Please design the member that joins the two halves of a length-adjustable skate. x = 0 is the joint between the foot plates when closed, with the heel at negative x.

The heel plate must slide 33 mm outward and the toe plate 54 mm, each with a positive stop at both ends. When closed, each plate has an M5 bolt with a 5 mm square neck at 16 mm from x = 0, and a guide key 3.5 mm long and 5.3 mm wide at 6 mm. This member must keep the necks from turning. A clamp block 13 mm wide presses it up against the plates, and the wing nut's face lies 11 mm below them.

Under each plate a bracket has walls 28.4 mm apart. Two support points on them, 34 mm from x = 0 when closed, bear from below at a depth of 11.15 mm.

The axles are at ±54 mm when closed. At full length a shoe puts 480 N on each plate's inner end, 53.5 mm inside its axle; at worst 960 N acts midway. Outdoor use, 200,000 a year.

Bending at full length decides the section. I fold 2 mm S460MC strip into a channel 27.6 mm wide and 11 mm deep, open downward. The clamp block fits inside it, and the walls leave 0.4 mm a side.

At a slot the section modulus is 111 mm³. The shoe's load gives 480 x 53.5 / 111 = 231 MPa. The extreme case, 960 N midway between axles 195 mm apart, gives 422 MPa. That rules out S355MC, whose yield of 355 MPa would miss by 19%. The yield of S460MC, 460 MPa, leaves 9% in hand, and this steel still takes the 1.6 mm inside bends.

Two slots 5.5 mm wide hold the square necks. They run from 4.25 mm to 51.5 mm on the heel side and to 72.5 mm on the toe side, so the key stops each plate when closed and the bolt when open.

The ends lie at -75 and 96 mm. Fully open, the support points reach 67 and 88 mm, which leaves 8 mm of rail beyond each. A progressive die makes it, located by a 5 mm pilot hole, and zinc plating protects it.

The model, in FreeCAD:

```python
"""Rail, drawn upside down: the face that meets the plates lies on z = 0."""

import FreeCAD as App
import Part
from FreeCAD import Vector

STROKES = (33, 54)  # of heel and toe plate: from size 28 to 41, at 20 mm for three sizes
RAIL_W, RAIL_H, RAIL_T, RAIL_R = 27.6, 11, 2, 1.6  # S460MC strip; S355MC would yield at full length under 960 N midway
RAIL_LAP = 42
RAIL_X = (-RAIL_LAP - STROKES[0], RAIL_LAP + STROKES[1])
BOLT_X = 16
BOLT_D = 5
SLOT_W = 5.5
TONGUE_X = 6
TONGUE_L = 3.5
PILOT_D = 5  # pilot holes of the stampings


def channel(length, width, height, t, r):
    """A U along x, open upward, on z = 0."""

    def bottom_edges(box):
        return [e for e in box.Edges if e.BoundBox.XLength > length / 2 and e.BoundBox.ZMax < height / 2]

    outside = Part.makeBox(length, width, height, Vector(-length / 2, -width / 2, 0))
    outside = outside.makeFillet(r + t, bottom_edges(outside))
    inside = Part.makeBox(length, width - 2 * t, height - t, Vector(-length / 2, -width / 2 + t, t))
    inside = inside.makeFillet(r, bottom_edges(inside))
    return outside.cut(inside)


RAIL_PILOT_X = RAIL_X[0] + 2 * PILOT_D

part = channel(RAIL_X[1] - RAIL_X[0], RAIL_W, RAIL_H, RAIL_T, RAIL_R).translated(Vector(sum(RAIL_X) / 2, 0, 0))

for way, stroke in zip((-1, 1), STROKES):
    inner, outer = TONGUE_X - TONGUE_L / 2, BOLT_X + BOLT_D / 2 + stroke  # tongue and bolt stop at the slots' ends
    slot = Part.makeBox(outer - inner, SLOT_W, RAIL_T, Vector(min(way * inner, way * outer), -SLOT_W / 2, 0))
    slot = slot.makeFillet(0.5, [e for e in slot.Edges if e.BoundBox.ZLength > RAIL_T / 2])
    part = part.cut(slot)

pilot = Part.makeCylinder(PILOT_D / 2, RAIL_T, Vector(RAIL_PILOT_X, 0, 0))
result = part.cut(pilot)
Part.show(result)
```
